One long side of a test actuator's frame. In mm: x from the pivot, rearwards; z from the rod axis.

- Front plate at x −458: M6 at z 0/±60, dowel at z 20; all 7.5 outside the inner face.
- Rail bed: M8 at x −390/−270/−150/−30, dowel at −330, z −79.5.
- Bulkhead: M6 at x −52.5, z 22/42.
- Bearing block: M8 at x 30/101, z ±44; dowel at 96/−8.
- Motor plate: M8 at x 277.5, z 0/±57. Motor face: x 290.
- Dowels: 8 mm.
- Yoke, no contact: plates at z ±90, cheek 15.5 outside that face.
- Switch brackets: M5 at x −393/−337/−159/−103, z 55; cable clips: M3 at x −285/−205, z 76.
- Grease nipples behind it: x −319/−161, z −48.
- Port ring 54×82×6, flush outside, at 225/0; M3 on 40×68. Its chain: M5 at 225/66.
- Folded covers: M5 at x −448/−56, z ±77; x 132, z 0/±77; x 280, z ±43/±77.
- Rare pull: 21 kN. Yearly: 30.

The plate ties the frame together but stays out of the working thrust, so 6061 aluminium is stiff enough and light. It is 15 mm thick and 179 mm high, which leaves 0.5 mm to the yoke on each face.

Two windows, 150 × 95 mm, open the way to the grease nipples. The weakest section, through a window, a counterbore and a bracket hole, keeps about 1,000 mm², so the rare 21 kN pull gives 21 MPa.

It is routed from plate. The frame screws' heads are sunk, because the covers and a cheek lie over most of them. The bearing block's dowel gets a round hole and the bed's a slot, so this plate is placed by the frame and does not strain it. The port ring sits in a 6 mm pocket with a 34 mm hole behind it. The long outer edges have 2 mm chamfers to clear the covers' bends. Anodising protects the surface.

CAD program (build123d, mm):

```python
"""Near side plate."""

from typing import NamedTuple
from build123d import *

FRONT = (-1, 0, 0)
REAR = (1, 0, 0)
NEAR = (0, -1, 0)
FAR = (0, 1, 0)
UP = (0, 0, 1)
BOTH = (-1, 1)
PILOT_FIT = 0.02
PRESS_FIT = 0.02
METRIC = {3: (0.5, 3.4, 6.5, 3.4, 5.5, 3, 2.5), 4: (0.7, 4.5, 8, 4.4, 7, 4, 3), 5: (0.8, 5.5, 10, 5.5, 8.5, 5, 4),
          6: (1, 6.6, 11, 6.5, 10, 6, 5), 8: (1.25, 9, 15, 8.5, 13, 8, 6), 10: (1.5, 11, 18, 11, 16, 10, 8),
          12: (1.75, 13.5, 20, 13, 18, 12, 10), 16: (2, 17.5, 26, 17, 24, 16, 14), 20: (2.5, 22, 33, 21, 30, 20, 17)}
DOWEL_D, DOWEL_L = 8, 24
SLOT_PLAY = 2  # of two dowels, the second stands in a slot that points at the first
FRAME_W, FRAME_H = 200, 180
FRONT_X, FRONT_T = -478, 20
MOTOR_X = 290
SIDE_T, BED_T, MOTOR_PLATE_T = 15, 20, 25
RELIEF = 0.5  # the yoke bears on the bearing block alone: side plates and bed stand back from it
BULKHEAD_X = -60
BULKHEAD_T = 15
WINDOW_XS, WINDOW_L, WINDOW_ZS, WINDOW_R = (-350, -170), 150, (-60, 35), 15  # at mid-stroke a runner block's nipple stands in each window
SIDE_X = FRONT_X + FRONT_T
MOTOR_PLATE_X = MOTOR_X - MOTOR_PLATE_T
SIDE_H = FRAME_H - 2 * RELIEF
BED_Z = (BED_T - SIDE_H) / 2
YOKE_X = -46
CELL_X = -694
CELL_T = 34
CELL_HUB_L = 22
ROD_END_L = 35
ROD_END_X = CELL_X + CELL_T + CELL_HUB_L
ROD_X = ROD_END_X + ROD_END_L
ROD_L = 298
ROD_PILOT_L = 5
CARRIER_X = ROD_X + ROD_L - ROD_PILOT_L
CARRIER_L = 140
CARRIER_MID = CARRIER_X + CARRIER_L / 2
RAIL_L = 420
RAIL_PITCH = 60
RAIL_X = CARRIER_MID - RAIL_L / 2
REAR_COVER_X = 122
COVER_SCREW_Z, COVER_EDGE = 77, 10
PORT_X = 225
PORT_SCREWS = (40, 68)
CHAIN_Z = 66
PORT_PLATE_L, PORT_PLATE_H, PORT_PLATE_T, PORT_PLATE_R, PORT_BORE = 54, 82, 6, 7, 34
TRIP = 102
FLAG_L = 30
TARGET_X = -248
SWITCH_Z = 55
SWITCH_XS = [TARGET_X + way * (TRIP + FLAG_L / 2) for way in BOTH]
SLOT_PITCH = 56
SENSOR_RANGE = 225
SENSOR_DEAD = 72.5
SENSOR_Z = 64
SENSOR_L = SENSOR_RANGE + 2 * SENSOR_DEAD
SENSOR_X = TARGET_X - SENSOR_L / 2
CLIP_XS = (-285, -205)
CLIP_Z = 76
TERMINAL_X = 152
TERMINAL_Z = 52
TERMINAL_PITCH = 40
LOOP_X = 222
LOOP_CLIP_Z = -81


class Holes(NamedTuple):
    """A row of like holes that open toward `out`.
    kind: clear, sunk (counterbored), tap, press or slip (reamed for a dowel), slot (for a dowel, long toward `along`), plain."""
    kind: str
    size: float
    out: tuple
    points: list
    depth: float
    through: bool = False
    along: tuple = REAR

    def seats(self, lift=0):
        """Where the screw heads bear, `lift` further out."""
        rise = lift - (METRIC[self.size][3] if self.kind == "sunk" else 0)
        return [facing(Vector(p) + Vector(self.out) * rise, self.out) for p in self.points]

    def drill(self):
        if self.kind == "tap":
            return round(self.size - METRIC[self.size][0] + 0.001, 1)
        if self.kind in ("press", "slip"):
            return self.size - 0.2
        return self.size if self.kind == "plain" else METRIC[self.size][1]

    def drill_depth(self):
        if self.through or self.kind in ("clear", "sunk", "plain"):
            return self.depth
        return self.depth + (3 * METRIC[self.size][0] if self.kind == "tap" else 0.5)

    def finished(self):
        return self.size + {"press": -PRESS_FIT, "slip": PILOT_FIT, "slot": PILOT_FIT}.get(self.kind, 0)


def facing(point, out):
    """A place with its z along `out`, and its x along the actuator where it can be."""
    return Plane(point, x_dir=(0, 1, 0) if out[0] else (1, 0, 0), z_dir=out).location


def dowel_slots(row):
    with BuildSketch(*[Plane(p, x_dir=row.along, z_dir=row.out) for p in row.points]) as sketch:
        SlotOverall(row.size + SLOT_PLAY, row.finished())
    return sketch.sketch


def cut_holes(rows):
    for row in rows.values():
        if row.kind == "slot":
            extrude(dowel_slots(row), row.depth, -Vector(row.out), mode=Mode.SUBTRACT)
            continue
        with Locations(*[facing(p, row.out) for p in row.points]):
            if row.kind == "sunk":
                CounterBoreHole(row.drill() / 2, METRIC[row.size][2] / 2, METRIC[row.size][3], row.depth)
            elif row.kind in ("clear", "plain"):
                Hole(row.drill() / 2, row.depth)
            elif row.through:
                Hole(row.finished() / 2, row.depth)
            else:
                CounterBoreHole(row.drill() / 2, row.finished() / 2, row.depth, row.drill_depth())


def outline(corners, plane=Plane.XY):
    """A sketch through corners (u, v); a third number rounds that corner, or chamfers it if negative."""
    with BuildSketch(plane) as sketch:
        Polygon(*[c[:2] for c in corners], align=None)
        for u, v, ease in [c for c in corners if len(c) > 2]:
            corner = sketch.vertices().sort_by_distance((u, v, 0))[0]
            fillet(corner, ease) if ease > 0 else chamfer(corner, -ease)
    return sketch.sketch


def rectangle(u0, u1, v0, v1, *ease):
    return [(u0, v0, *ease), (u1, v0, *ease), (u1, v1, *ease), (u0, v1, *ease)]


def grid(width, height):
    return [(a * width / 2, b * height / 2) for a in BOTH for b in BOTH]


END_SCREWS = [(way * (FRAME_W - SIDE_T) / 2, z) for way in BOTH for z in (-60, 0, 60)]
END_DOWELS = [(way * (FRAME_W - SIDE_T) / 2, 20) for way in BOTH]
RAIL_HOLE_XS = [RAIL_X + RAIL_L / 2 + k * RAIL_PITCH for k in range(-3, 4)]
BED_SCREWS = [(x + RAIL_PITCH / 2, BED_Z) for x in RAIL_HOLE_XS[::2]]
BED_DOWEL = (RAIL_HOLE_XS[1] + RAIL_PITCH / 2, BED_Z)
BULKHEAD_MID, MOTOR_PLATE_MID = BULKHEAD_X + BULKHEAD_T / 2, MOTOR_PLATE_X + MOTOR_PLATE_T / 2
BULKHEAD_SCREWS = [(BULKHEAD_MID, z) for z in (22, 42)]
BLOCK_SCREWS = [(x, way * 44) for x in (30, 101) for way in BOTH]
BLOCK_DOWELS = [(96, -8), (20, -8)]  # the second is on the far side only
MOTOR_PLATE_SCREWS = [(MOTOR_PLATE_MID, z) for z in (-57, 0, 57)]
MOTOR_PLATE_DOWELS = [(MOTOR_PLATE_MID, way * 28) for way in BOTH]  # on the far side
FRONT_COVER_SIDE = [(x, way * COVER_SCREW_Z) for x in (SIDE_X + COVER_EDGE, YOKE_X - COVER_EDGE) for way in BOTH]
REAR_COVER_SIDE = [(REAR_COVER_X + COVER_EDGE, k * COVER_SCREW_Z) for k in (-1, 0, 1)] + [(MOTOR_X - COVER_EDGE, way * z) for way in BOTH for z in (43, COVER_SCREW_Z)]
PORT_SCREW_XZS = [(PORT_X + x, z) for x, z in grid(*PORT_SCREWS)]
SWITCH_PLATE_SCREWS = [(x + way * SLOT_PITCH / 2, SWITCH_Z) for x in SWITCH_XS for way in BOTH]
SENSOR_SCREWS = [(SENSOR_X + SENSOR_L / 2 + x, SENSOR_Z + z) for x, z in grid(220, 38)]
HALF_DOWEL = DOWEL_L / 2


def side_holes(out):
    """The holes of the side plate whose outer face looks toward `out`; its inner face is y = 0.
    The far plate is the frame's datum: it places the bearing block, the bed and the motor plate. The near plate is only placed by them."""
    def row(kind, size, xzs, along=REAR):
        return Holes(kind, size, out, [(x, out[1] * SIDE_T, z) for x, z in xzs], SIDE_T, True, along)

    def end(kind, size, yzs, depth):
        return Holes(kind, size, FRONT, [(SIDE_X, out[1] * SIDE_T / 2, z) for y, z in yzs if y * out[1] > 0], depth)

    rows = {"frame screws": row("sunk", 8, BED_SCREWS + BLOCK_SCREWS + MOTOR_PLATE_SCREWS),
            "bulkhead screws": row("sunk", 6, BULKHEAD_SCREWS),
            "cover screws": row("tap", 5, FRONT_COVER_SIDE + REAR_COVER_SIDE),
            "end screws": end("tap", 6, END_SCREWS, 19),
            "end dowel": end("press", DOWEL_D, END_DOWELS, HALF_DOWEL)}
    if out == FAR:
        return rows | {"dowels": row("slip", DOWEL_D, [BLOCK_DOWELS[0], BED_DOWEL, MOTOR_PLATE_DOWELS[0]]),
                       "block dowel slot": row("slot", DOWEL_D, BLOCK_DOWELS[1:]), "motor plate dowel slot": row("slot", DOWEL_D, MOTOR_PLATE_DOWELS[1:], UP),
                       "stroke sensor": row("tap", 4, SENSOR_SCREWS), "terminal block": row("tap", 3, [(TERMINAL_X, TERMINAL_Z + way * TERMINAL_PITCH / 2) for way in BOTH]),
                       "loop clip": row("tap", 3, [(LOOP_X, LOOP_CLIP_Z)])}
    return rows | {"dowel": row("slip", DOWEL_D, BLOCK_DOWELS[:1]), "bed dowel slot": row("slot", DOWEL_D, [BED_DOWEL]),
                   "switch plates": row("tap", 5, SWITCH_PLATE_SCREWS), "chain": row("tap", 5, [(PORT_X, CHAIN_Z)]), "port screws": row("tap", 3, PORT_SCREW_XZS),
                   "cable clips": row("tap", 3, [(x, CLIP_Z) for x in CLIP_XS])}


SIDE_OUTLINE = rectangle(SIDE_X, MOTOR_X, -SIDE_H / 2, SIDE_H / 2)
WINDOWS = [rectangle(x - WINDOW_L / 2, x + WINDOW_L / 2, *WINDOW_ZS, WINDOW_R) for x in WINDOW_XS]
PORT_POCKET = rectangle(PORT_X - PORT_PLATE_L / 2, PORT_X + PORT_PLATE_L / 2, -PORT_PLATE_H / 2, PORT_PLATE_H / 2, PORT_PLATE_R)
SIDE_CHAMFER = 2  # clears the covers' bends
out = NEAR

with BuildPart() as plate:
    extrude(outline(SIDE_OUTLINE, Plane.XZ), SIDE_T, out)
    chamfer(plate.edges().filter_by(Axis.X).group_by(Axis.Y)[0 if out == NEAR else -1], SIDE_CHAMFER)
    for window in WINDOWS:
        extrude(outline(window, Plane.XZ), SIDE_T, out, mode=Mode.SUBTRACT)
    if out == NEAR:
        extrude(outline(PORT_POCKET, Plane.XZ.offset(SIDE_T)), PORT_PLATE_T, FAR, mode=Mode.SUBTRACT)
        with Locations(facing((PORT_X, -SIDE_T, 0), NEAR)):
            Hole(PORT_BORE / 2, SIDE_T)
    cut_holes(side_holes(out))

result = plate.part
```
